Cover for the front, top and rear of a robot's camera head, which holds motors and a circuit board.

Datum: the head's centre, at the underside of its floor.
- Two side plates stand 100 mm apart. Their outline is 98 long and 140 high, with upper corners of radius 20. The cover should lie flush with it.
- Inside each plate runs a ledge, 3.1 mm within that outline, with foam tape 1.5 thick that is to be squeezed to 1.
- The floor between the plates is 93.8 long. Its front and rear faces have M3 threads at y = ±26, 14 up.
- IP54, cement dust; hands touch it during service.
- It must come off upward without disturbing cameras or drives.
- 60 a year.

A single strip bent over the head has no seam on top, where dust settles. I cut it from 2 mm 5052 by laser and roll both shoulders to a radius of 19.9 mm. Tumbling takes the sharpness off the edges that hands meet.

The thickness follows from the ledge: 3.1 mm less 0.1 mm of set-back and 1 mm of squeezed tape leaves 2 mm. So the cover ends up just inside the side plates' outline, and the tape gets its squeeze along the whole arch.

It is 99.2 mm wide, 0.4 mm clear of each plate, and drops in from above. Inside, the legs are 93.8 mm apart, which is the floor's length, so they lie flat on its front and rear faces. Two screws in each leg, through 3.4 mm holes, hold it there. Nothing else is fixed to it, so four screws open the head.

The part in FreeCAD (millimetres):

```python
"""Head cover. Heights count from the ground under the robot: the datum, at the underside of the head's floor, is at z = 626."""

import FreeCAD as App
import Part
from FreeCAD import Vector

CLEAR = {3: 3.4, 4: 4.5, 5: 5.5, 6: 6.6}
HEAD_L, HEAD_W, HEAD_Z, HEAD_TOP, HEAD_R = 98, 116, 626, 766, 20
CHEEK_T = 10
CHEEK_STEP = 2
COVER_T = 2
CHEEK_IN = HEAD_W / 2 - CHEEK_T
COVER_SCREWS = (26, 640)
X = Vector(1, 0, 0)


def block(half_length, half_width, top, radius):
    """A block from HEAD_Z up to top, centred on the z axis, with its two upper edges along y rounded."""
    box = Part.makeBox(2 * half_length, 2 * half_width, top - HEAD_Z, Vector(-half_length, -half_width, HEAD_Z))
    edges = [
        e for e in box.Edges
        if abs(e.CenterOfMass.z - top) < 1e-4 and abs(abs(e.CenterOfMass.x) - half_length) < 1e-4
    ]
    return box.makeFillet(radius, edges)


def clearance(size, depth, point, normal):
    """A clearance hole for a screw, from a point on a face into the metal."""
    return Part.makeCylinder(CLEAR[size] / 2, depth, point, normal * -1)


COVER_PLACES = [(Vector(s * (HEAD_L / 2 - COVER_T), y, COVER_SCREWS[1]), X * s) for s in (-1, 1) for y in (-COVER_SCREWS[0], COVER_SCREWS[0])]

half_length = HEAD_L / 2 - 0.1
half_width = CHEEK_IN + CHEEK_STEP - 0.4
top = HEAD_TOP - 0.1
radius = HEAD_R - 0.1

outside = block(half_length, half_width, top, radius)
inside = block(half_length - COVER_T, half_width, top - COVER_T, radius - COVER_T)
cover = outside.cut(inside)
for point, normal in COVER_PLACES:
    cover = cover.cut(clearance(3, COVER_T + 1, point + normal * COVER_T, normal))

result = cover.removeSplitter()
Part.show(result)
```
